On the left of a robot's elbow casting, two motor leads come out through a round opening. Please design the plate that closes it and carries their cable gland.

Everything is centred on the opening. It is 40 mm across, in a flat round face of 64 mm. Four M4 threads lie on a 50 mm circle. The gland is a split one with an M32 × 1.5 thread, 36 mm across flats. The leads arrive with their plugs already on. There are five plugs: one on the thicker lead is 26 mm across, the others 20 mm at most. They must pass the plate one by one before the gland is closed round the leads, which are 8.5 and 7 mm thick.

The leads flex outside and pull on the gland by hand force at most. Spatter and dust are about. 1,500 a year.

The gland needs a thread, and that settles the thickness. A plate of 5 mm gives the M32 × 1.5 thread a little over three turns, enough for hand force, where thin sheet would need a lock nut behind it. S235 is laser cut, then drilled and tapped, and powder coated.

The disc is 60 mm across, 2 mm inside the edge of its seat all round. The thread sits in the middle. Its core is 30.5 mm, so the 26 mm plug goes through before the gland closes. It must go first, while the hole is empty: beside the 7 mm lead it would need 33 mm. The others follow beside the leads, as 20 and 8.5 mm make 28.5 mm.

Four 4.5 mm holes on the 50 mm circle take the M4 screws. That circle leaves 6.75 mm of steel between thread and screw hole. It also just clears the gland: the hexagon's corners reach 20.8 mm from the centre, and the 7 mm screw heads begin at 21.5 mm.

The part in build123d (millimetres):

```python
"""Gland plate. The opening's centre lies at (120, 44, 62), in the casting's flat face, and +Y points out of the casting."""

import math
from typing import NamedTuple
from build123d import *

FORE, LEFT, UP = Vector(1, 0, 0), Vector(0, 1, 0), Vector(0, 0, 1)
RIGHT = -LEFT
DOWN = -UP
WAYS = {"x": FORE, "y": LEFT, "z": UP}
PITCH = {3: 0.5, 4: 0.7, 5: 0.8, 6: 1, 8: 1.25, 10: 1.5, 12: 1.75, 16: 2}
CLEAR = {3: 3.4, 4: 4.5, 5: 5.5, 6: 6.6, 8: 9, 10: 11, 12: 13.5, 16: 18}
GLAND_AT, GLAND_PLATE_D, GLAND_PLATE_T = Vector(120, 44, 62), 60, 5


def polar(r, degrees):
    return r * math.cos(math.radians(degrees)), r * math.sin(math.radians(degrees))


def plane(at, way):
    """The plane through a point that looks along way."""
    across = LEFT if abs(way.X) > 0.99 else (FORE - way * way.X).normalized()
    return Plane(at, x_dir=across, z_dir=way)


def put(at, way, turn=0):
    """The place of a piece whose Z points along way."""
    return plane(at, way).location * Rot(0, 0, turn)


def ring(centre, way, pcd, count, start=0):
    return [plane(centre, way).from_local_coords(polar(pcd / 2, start + 360 * k / count)) for k in range(count)]


def outline(*corners):
    """A face through corners (x, y) or (x, y, fillet radius)."""
    points, arcs = [Vector(*c[:2]) for c in corners], []
    for k, (corner, p) in enumerate(zip(corners, points)):
        if len(corner) < 3 or not corner[2]:
            arcs.append((p, None, p))
            continue
        a, b = (points[k - 1] - p).normalized(), (points[(k + 1) % len(points)] - p).normalized()
        half = math.acos(a.dot(b)) / 2
        leg = corner[2] / math.tan(half)
        arcs.append((p + a * leg, p + (a + b).normalized() * corner[2] * (1 / math.sin(half) - 1), p + b * leg))
    return closed(arcs)


def closed(arcs):
    """A face from arcs (start, middle, end), with lines between them."""
    edges = []
    for (start, middle, end), following in zip(arcs, arcs[1:] + arcs[:1]):
        if middle is not None:
            edges.append(Edge.make_three_point_arc(start, middle, end))
        if (following[0] - end).length > 1e-6:
            edges.append(Edge.make_line(end, following[0]))
    return Face(Wire(edges))


def oblong(x0, x1, y0, y1, r=0):
    return outline((x0, y0, r), (x1, y0, r), (x1, y1, r), (x0, y1, r))


def disc(d, x=0, y=0):
    return Pos(x, y) * Face(Wire.make_circle(d / 2))


def across(axis, at):
    """Sketch planes: across x it is (Y, Z), across y (X, Z), across z (X, Y)."""
    return {"x": Plane.YZ.offset(at), "y": Plane.XZ.offset(-at), "z": Plane.XY.offset(at)}[axis]


def prism(sketch, axis, start, end):
    return extrude(across(axis, start) * sketch, end - start, dir=WAYS[axis], mode=Mode.PRIVATE).solid()


def rimmed(body, axis, edge):
    rims = body.edges().group_by(Axis((0, 0, 0), WAYS[axis]))
    return body.fillet(edge, rims[0] + rims[-1]) if edge else body


def pad(sketch, axis, start, end, mode=Mode.ADD, edge=0):
    """Extrudes a sketch along an axis; edge rounds the rims of both ends."""
    add(rimmed(prism(sketch, axis, start, end), axis, edge), mode=mode)


class Cut(NamedTuple):
    """A machined feature: its mouths are the spots, and way points out of the metal."""
    kind: str
    way: Vector
    spots: list
    d: float
    depth: float
    size: tuple = ()
    pitch: float = 0
    lead: float = 0


def tap(way, spots, d, depth, pitch=0):
    return Cut("tap", way, spots, d, depth, pitch=pitch or PITCH[d])


def pocket(way, spots, d, depth):
    return Cut("pocket", way, spots, d, depth)


def pilot_hole(feature):
    """Diameter and full depth of the drill that goes first."""
    if feature.kind == "tap":
        return round(feature.d - feature.pitch, 2), feature.depth + 2 * feature.pitch
    return (feature.d - 0.2, feature.depth + 1) if feature.kind == "ream" else (feature.d, feature.depth)


def machine(features):
    """Takes a list of machined features out of the part in hand."""
    tools = []
    for f in features:
        r = f.d / 2
        if f.kind == "flat":
            tool = Solid.extrude(oblong(-f.size[0] / 2, f.size[0] / 2, -f.size[1] / 2, f.size[1] / 2, r), DOWN * f.depth)
        elif f.kind == "spigot":
            tool = Solid.revolve(Plane.XZ * oblong(r, f.size[0] / 2, -f.depth, 0), 360, Axis.Z)
        else:
            profile = [(0, 0), *([(r + f.lead, 0), (r, -f.lead)] if f.lead else [(r, 0)]), (r, -f.depth)]
            d, depth = pilot_hole(f)
            if f.kind in ("tap", "ream"):
                profile += [(d / 2, -f.depth), (d / 2, -depth)]
            point = d / 2 * math.tan(math.radians(20)) if f.kind in ("drill", "tap", "ream") else 0
            tool = Solid.revolve(Plane.XZ * outline(*profile, (0, -depth - point)), 360, Axis.Z)
        tools += [put(p, f.way) * tool for p in f.spots]
    add(tools, mode=Mode.SUBTRACT)


def pierce(way, spots, d, depth):
    """Plain holes from one face."""
    machine([pocket(way, spots, d, depth)])


GLAND_SCREWS = ring(GLAND_AT, LEFT, 50, 4, 0)
MOTOR_GLAND = GLAND_AT + LEFT * GLAND_PLATE_T
GLAND_PLATE_CUTS = [tap(LEFT, [MOTOR_GLAND], 32, 8, 1.5)]

with BuildPart() as part:
    pad(disc(GLAND_PLATE_D, GLAND_AT.X, GLAND_AT.Z), "y", GLAND_AT.Y, GLAND_AT.Y + GLAND_PLATE_T)
    pierce(RIGHT, GLAND_SCREWS, CLEAR[4], GLAND_PLATE_T)
    machine(GLAND_PLATE_CUTS)

result = part.part
```
